This rail forms the lower edge of a rear window in a liquid-dispensing cabinet, and carries the arms of the drip trays inside.

- It joins two upright posts, 40 mm square, whose facing sides are 1,140 mm apart, and lies flush with them.
- Positions count from the rail's middle. The pane stands over two M5 peg screws at ±423 mm, and two glass guides take M5 screws at ±528 mm. All four enter from above, 18 mm in from the outer face.
- Up to three tray arms are welded under it and reach inward. With a full tray each twists the rail by 9 N m. The worst set stands 130, 730 and 990 mm from one end.
- Height at most 45 mm.
- Oils and solvents get spilt on it.
- 18 a year.

Twist decides the section. The three arms put about 15 N m into the nearer end. An open channel of 2 mm sheet, 40 mm square, would turn by about 9° and tip the trays. A closed tube of the same size and wall is some 350 times stiffer in torsion and turns by less than 0.1°. So I saw the rail from 40 × 40 × 2 mm tube, in 304 stainless steel, which stands the solvents and welds to the posts.

The ends are cut square at 1,140 mm. A 2 mm wall holds only two and a half turns of an M5 thread, so the top wall gets four 7 mm holes for blind rivet nuts, at ±423 and ±528 mm. They lie 18 mm from the outer face, 2 mm off the tube's centre line. Only that wall is drilled.

CAD program (CadQuery, mm):

```python
"""Rear sill rail."""

import cadquery as cq

TUBE, TUBE_WALL, TUBE_R = 40, 2, 4
HALF = TUBE / 2
BAY_W = 1140
SHOE_X = {"upper": 170, "lower": 423}
FITTING_Y = 18
GUIDE_SCREW = 42
RIVET_HOLE = {4: 6, 5: 7, 6: 9}

CORNER_SCREWS = (GUIDE_SCREW - BAY_W / 2, BAY_W / 2 - GUIDE_SCREW)
LOWER_PANE_NUTS = [(x, FITTING_Y - HALF) for x in (-SHOE_X["lower"], SHOE_X["lower"], *CORNER_SCREWS)]


def tube(length):
    """Frame tube along x from 0."""
    bore = TUBE - 2 * TUBE_WALL
    outside = cq.Workplane("YZ").rect(TUBE, TUBE).extrude(length).edges("|X").fillet(TUBE_R)
    inside = cq.Workplane("YZ").rect(bore, bore).extrude(length).edges("|X").fillet(TUBE_R - TUBE_WALL)
    return outside.cut(inside)


result = (
    tube(BAY_W)
    .copyWorkplane(cq.Workplane("XY", origin=(BAY_W / 2, 0, HALF)))
    .pushPoints(LOWER_PANE_NUTS)
    .circle(RIVET_HOLE[5] / 2)
    .cutBlind(-(TUBE_WALL + 1))
)
```
